Someone walking behind a stacker can rest a hand on its mast at about waist height. There a moving rail slides up past a fixed one, close enough to catch fingers. Design a guard for that spot.

Positions are from the truck's centreline and the floor:
- The fixed rail has a flat rear face from 300 to 376 mm out. It has three M5 threads 352 mm out, at heights of 1,030, 1,058 and 1,086 mm.
- The moving rail lies 29 mm deeper, and its edge is 265 mm out. The guard must cover that edge.
- A cross-tie joins the moving rail to its twin. It reaches 290 mm out, and on its way up and down it passes this spot 14 mm deeper than the fixed rail's rear face.
- Cable clips on the fixed rail reach up to 1,005 mm, and the next one starts at 1,109 mm.
- A hand may lean on the free edge with 150 N.

Indoor use. 100 a year.

Everything that the guard touches is one flat face, so a flat plate on a flat packing will do. Both are S235, 3 and 12 mm thick, laser-cut, and tumbled so that no edge is sharp to the hand. They are then welded together and powder-coated.

The plate is 118 mm wide, from 370 mm out to 252. That carries it 13 mm past the moving rail's edge. It is 84 mm high, which leaves 11 mm to the clip below and 9 mm to the one above.

The free part reaches 48 mm beyond the fixed rail. With 150 N at its edge the bending is 7.2 N m, or 57 MPa, and the edge gives less than 0.2 mm. It can't be pushed onto the moving rail.

The packing is there for fingers hooked over the plate's edge. Flat on the fixed rail, the plate would leave only 14 mm to the passing cross-tie, and a finger needs 25 mm so as not to be crushed. With 12 mm of packing it has 26 mm. The packing lies from 300 to 370 mm out, so it backs the plate right up to the fixed rail's edge. It is 76 mm high, which leaves a 4 mm step above and below for the 3 mm fillet welds that hold it to the plate.

Three 5.5 mm holes through plate and packing take M5 x 25 screws, which go 10 mm into the rail. The corners are rounded to 2 mm.

The part in CadQuery (millimetres):

```python
"""Mast guard."""

import cadquery as cq

CLEAR = {3: 3.4, 4: 4.5, 5: 5.5, 6: 6.6, 8: 9, 10: 11, 12: 13.5, 16: 17.5}
GUARD_SCREWS = [(352, z) for z in (1030, 1058, 1086)]
PACKING_T = 12  # keeps the plate 26 from the passing cross-tie; a finger needs 25

guard = (
    cq.Workplane("XY", origin=(-PACKING_T - 3, -370, 1016))
    .box(3, 118, 84, centered=False)
    .edges("|X")
    .fillet(2)
)

# the packing, welded to the plate above and below
packing = (
    cq.Workplane("XY", origin=(-PACKING_T, -370, 1020))
    .box(PACKING_T, 70, 76, centered=False)
    .edges("|X")
    .fillet(2)
)

holes = (
    cq.Workplane("YZ", origin=(-PACKING_T - 3, 0, 0))
    .pushPoints([(-y, z) for y, z in GUARD_SCREWS])
    .circle(CLEAR[5] / 2)
    .extrude(PACKING_T + 3)
)

result = guard.union(packing).cut(holes)
```
